- Lid of a service opening at the back of a robot's elbow, through which an 80 mm square motor is changed.
- All sizes from the opening's centre.
- Opening: 88 × 88 mm, corner radius 14.
- Round it lies a foam strip in a step 6 mm wide; the foam stands 1 mm proud and has to be pressed level.
- Raised flat seat: 116 wide, from 59 below to 58 above the centre, less up to 1.3 mm of casting draft at one side. The lid shouldn't visibly overhang it.
- M6 threads at (±49, ±49).
- The motor ends more than 100 mm inside, so nothing touches the lid.
- Splashes and dust, IP54; the elbow moves, so weight counts.
- 400 a year.

Nothing stands out of the opening, so the lid can be a flat plate. It is laser-cut from 3 mm 5052 aluminium and painted; neither a tool nor a bend is needed.

At 114 × 114 mm it ends inside the seat or level with its edge and still covers the screws, with 4.7 mm of metal outside each 6.6 mm hole. The corners are rounded to 6 mm.

Four screws are enough because they sit at the corners. There the foam strip turns round a radius and leaves room: each hole clears the step by 3.6 mm, so no screw pierces the seal. The plate comes down on metal outside the foam, and the step's depth sets the squeeze.

The model, in OpenSCAD:

```openscad
// Motor hatch, drawn where it sits on the elbow: the opening's centre lies at x = -133.5, y = 0, z = 256. z is up, and the lid's outside faces -x.

$fn = 96;

ELBOW_OFFSET = 190;
SHEET = 3;
CLEARANCE = 6.6;  // M6
ELBOW_BACK = -133.5;

module_size = 1;
pinion_teeth = 33;
gear_teeth = 99;
centres = module_size * (pinion_teeth + gear_teeth) / 2;
J4_MOTOR_Z = ELBOW_OFFSET + centres;

side = 114;
corner_r = 6;
screw_at = 49;
eps = 1;

module oblong(wide, high, r) {
    offset(r = r)
        square([wide - 2 * r, high - 2 * r], center = true);
}

translate([ELBOW_BACK - SHEET, 0, J4_MOTOR_Z])
    rotate([90, 0, 90])
        difference() {
            linear_extrude(height = SHEET)
                oblong(side, side, corner_r);

            for (y = [-screw_at, screw_at], z = [-screw_at, screw_at])
                translate([y, z, -eps])
                    cylinder(d = CLEARANCE, h = SHEET + 2 * eps);
        }
```
